Fixed housing of a screw-in shaft seal. Heights count from the seat on the pump head; minus is into the pump.

- **Head:** flat seat on a 59 mm boss, a smooth 37 mm mouth to −6, then M36 × 1.5 to −14. An O-ring of 33 × 2.5 mm seals in the mouth.
- **Seat ring, silicon carbide:** from −24 to −12. Its top 3 mm is 27 mm across and carries a 27 × 2 mm O-ring; then 29.6 mm down to −19, then a 32.6 mm rim. Two opposite notches, 5.2 mm wide, start at radius 14.6 mm. The body must support this ring and stop it turning against about 1.1 N m.
- **Shaft sleeve:** 20 mm, turning.
- **Collar on the sleeve:** 32 mm across, underside at +9.5. For setting, it comes down 2.5 mm and should then rest on the body.
- **Load:** 1.6 kN outward at the 24 bar test.
- Water to 90 °C; fitted by spanner; 6,000 a year.

One piece has to seal in the head, hold the seat ring central and take a spanner. I turn it from 50 mm hexagon bar in stainless 316, cutting pilot, thread and pocket in one chucking so that they share an axis.

- **Hexagon:** 7 mm high, so the collar lands on it after exactly 2.5 mm.
- **Pilot and neck:** a 36.92 mm pilot centres the body in the mouth. Under it, a 33 mm neck leaves 2 mm for the 2.5 mm cord, a squeeze of 20%.
- **Pocket:** 30.2 mm across, with its roof at −12 behind the ring. The 2 mm cord has 1.6 mm, again 20%.
- **Bore:** 21.5 mm clears the sleeve by 0.75 mm a side and leaves the roof wide enough to carry the ring.
- **Nose:** 33.6 mm, to pass the head's thread. Its end is milled away to two fingers, 5 mm wide and 4 mm long, which reach 3.5 mm into the rim's notches.

CAD program (CadQuery, mm):

```python
"""Seal body. A pilot under the hexagon centres it in the head, its O-ring lies in the neck between pilot and thread, and two fingers keep the seat from turning."""

import math

import cadquery as cq

LEAD_IN = 1  # length of the taper at the pocket's mouth, which narrows by 0.4 a side
PLUG_NECK_L = 3.4
PLUG_CORD = 2.5
SEAL_AF = 50
SEAL_HEX_H = 7
SEAL_THREAD = 36
SEAL_THREAD_L = 14
SEAL_HEX_D = 55
SEAL_MOUTH_D = 37
SEAL_PILOT_L = 2
SEAL_NECK_D, SEAL_NECK_END = SEAL_MOUTH_D - 1.6 * PLUG_CORD, SEAL_PILOT_L + PLUG_NECK_L
SEAL_NOSE_D, SEAL_NOSE_L, NOSE_FINGER_H, SEAL_POCKET_D, SEAL_BORE = 33.6, 22.5, 4, 30.2, 21.5
SEAL_FACE_Z = -24
SEAT_H = 12
FINGER_W = 5


def tube(outer, bore, length):
    return cq.Workplane("XY").circle(outer / 2).circle(bore / 2).extrude(length)


SEAL_BODY_SHANK = [(SEAL_NOSE_D / 2, -SEAL_NOSE_L), (SEAL_NOSE_D / 2, -SEAL_THREAD_L - 1.2), (SEAL_THREAD / 2, -SEAL_THREAD_L), (SEAL_THREAD / 2, -SEAL_PILOT_L - 0.5),
                   (SEAL_MOUTH_D / 2 - 0.04, 0.3 - SEAL_PILOT_L), (SEAL_MOUTH_D / 2 - 0.04, 0)]
SEAL_POCKET = [(SEAL_POCKET_D / 2 + 0.4, -SEAL_NOSE_L), (SEAL_POCKET_D / 2 + 0.4, NOSE_FINGER_H - SEAL_NOSE_L), (SEAL_POCKET_D / 2, NOSE_FINGER_H + LEAD_IN - SEAL_NOSE_L),
               (SEAL_POCKET_D / 2, SEAL_FACE_Z + SEAT_H), (SEAL_BORE / 2, SEAL_FACE_Z + SEAT_H)]


def finger_gaps(height):
    """What is milled off a ring's end to leave two fingers."""
    y = (FINGER_W + SEAL_THREAD) / 2
    return cq.Workplane("XY").pushPoints([(0, y), (0, -y)]).rect(SEAL_THREAD, SEAL_THREAD).extrude(height)


shank = (
    cq.Workplane("XZ")
    .polyline([(0, -SEAL_NOSE_L), *SEAL_BODY_SHANK, (0, 0)])
    .close()
    .revolve(360, (0, 0, 0), (0, 1, 0))
)
pocket = (
    cq.Workplane("XZ")
    .polyline([(SEAL_BORE / 2, -SEAL_NOSE_L), *SEAL_POCKET])
    .close()
    .revolve(360, (0, 0, 0), (0, 1, 0))
)

body = (
    cq.Workplane("XY")
    .polygon(6, SEAL_AF / math.cos(math.pi / 6))
    .extrude(SEAL_HEX_H)
    .intersect(cq.Workplane("XY").circle(SEAL_HEX_D / 2).extrude(SEAL_HEX_H))
    .union(shank)
    .cut(tube(SEAL_AF, SEAL_NECK_D, PLUG_NECK_L).translate((0, 0, -SEAL_NECK_END)))
    .faces(">Z")
    .workplane(origin=(0, 0, 0))
    .hole(SEAL_BORE)
    .cut(pocket)
    .cut(finger_gaps(NOSE_FINGER_H).translate((0, 0, -SEAL_NOSE_L)))
)

result = body
```
